Please design the fixed half of a scissor pivot. It sits fast in the lower blade, and the upper blade turns on it. Heights are from the plane where the blades meet, up being positive.

- Lower blade: from -2.3 to 0, with a 9.00 mm hole, entered from below.
- Bush in the upper blade: 7.00 mm bore, from 0.2 to 4.1.
- Disc spring, 6.2 mm bore, lying at 4.1. It must be held exactly 0.45 mm high under the head of an M4 x 8 screw, which is tightened to 1.8 N·m. The first 1.4 mm under that head has no full thread.
- A snap cap below hooks over a round lip 13.6 mm across, whose upper face is at -3.3. Its barbs reach in to 12.8 mm diameter, and its ceiling is at -6.9.

Cutting bone puts 856 N sideways on the bearing, at height 1.25. The scissors are washed wet. Yearly need: 300,000.

Stepped, round and wanted in large numbers, this suits cold heading from 304 stainless wire, followed by drilling, tapping and grinding.

The end face lies at 4.55, so a fully tightened screw leaves the spring its 0.45 mm. The mouth is 4.4 mm wide and 2.1 mm deep, clear of the screw's unthreaded 1.4 mm, so the thread never holds the head off. The M4 thread runs through the rest.

The barrel is ground to 6.9 mm for the 7 mm bore. With the thread inside, bending where it leaves the neck is 856 × 1.45/28.6 = 43 MPa. A cone leads up to a 6 mm spigot, which passes through the spring.

The neck is knurled to 9.1 mm, 0.1 mm over its hole, and chamfered to enter. An 11.8 mm collar stops it against the blade and leaves room for the cap's barbs. Below that, the head forms the 13.6 mm lip, 1.2 mm thick.

CAD program (FreeCAD, mm):

```python
"""Sleeve nut."""

import math

import FreeCAD as App
import Part
from FreeCAD import Vector

BLADE_T = 2.3
PIVOT_D = 9
THREAD_D, THREAD_PITCH = 4, 0.7  # M4
MOUTH_D, MOUTH_DEPTH, DRILL_POINT = 4.4, 3 * THREAD_PITCH, 118  # drilled clear of the 1.4 under the screw's head that has no full thread, so that the head seats
SPRING_H = 0.45  # as fitted, 0.8 free: it presses with 140 N, and with 105 N after 0.15 of wear
NECK_H, LEAD_IN = 2.1, 0.3  # bush and sleeve nut each have a neck in their blade
KNURL_TIGHT = 0.1
COLLAR_D, COLLAR_H = 11.8, 1  # a collar on its outer face
LIP_D, LIP_T, NUT_HEAD_H, NUT_HEAD_R = 13.6, 0.8, 1.2, 0.4  # and a lip that takes the cap
BUSH_BORE, BUSH_PLAY = 7, 0.1  # reamed, on a ground barrel; pressing the bush in closes the play to about 0.07
BARREL_D = BUSH_BORE - BUSH_PLAY
SPIGOT_D, SPIGOT_CONE = 6, 0.8  # passes through the spring, and leads the barrel into the bush
CHAMFER = 0.2  # leads the spigot into the spring
LIP_Z = BLADE_T + COLLAR_H
SPRING_Z = LIP_Z + LIP_T
HEAD_Z = SPRING_Z + SPRING_H
THREAD_Z = HEAD_Z - MOUTH_DEPTH

head = Part.makeCylinder(LIP_D / 2, NUT_HEAD_H, Vector(0, 0, -LIP_Z - NUT_HEAD_H))
head = head.makeFillet(NUT_HEAD_R, [min(head.Edges, key=lambda e: e.CenterOfMass.z)])
collar = Part.makeCylinder(COLLAR_D / 2, COLLAR_H, Vector(0, 0, -LIP_Z))
# knurled, and pressed into the lower blade
neck = Part.makeCylinder((PIVOT_D + KNURL_TIGHT) / 2, NECK_H, Vector(0, 0, -BLADE_T))
neck = neck.makeChamfer(LEAD_IN, [max(neck.Edges, key=lambda e: e.CenterOfMass.z)])
# barrel, on which the bush runs, and spigot
profile = Part.makePolygon([
    Vector(0, 0, -BLADE_T),
    Vector(BARREL_D / 2, 0, -BLADE_T),
    Vector(BARREL_D / 2, 0, LIP_Z - LEAD_IN),
    Vector(SPIGOT_D / 2, 0, LIP_Z - LEAD_IN + SPIGOT_CONE),
    Vector(SPIGOT_D / 2, 0, HEAD_Z - CHAMFER),
    Vector(SPIGOT_D / 2 - CHAMFER, 0, HEAD_Z),
    Vector(0, 0, HEAD_Z),
    Vector(0, 0, -BLADE_T),
])
barrel = Part.Face(profile).revolve(Vector(0, 0, 0), Vector(0, 0, 1), 360)

mouth = Part.makeCylinder(MOUTH_D / 2, MOUTH_DEPTH, Vector(0, 0, THREAD_Z))
point = Part.makeCone(
    MOUTH_D / 2, 0, MOUTH_D / 2 / math.tan(math.radians(DRILL_POINT / 2)),
    Vector(0, 0, THREAD_Z), Vector(0, 0, -1),
)
thread = Part.makeCylinder(THREAD_D / 2, HEAD_Z + LIP_Z + NUT_HEAD_H, Vector(0, 0, -LIP_Z - NUT_HEAD_H))

nut = head.multiFuse([collar, neck, barrel])
nut = nut.cut(mouth).cut(point).cut(thread).removeSplitter()

result = nut
Part.show(result)
```
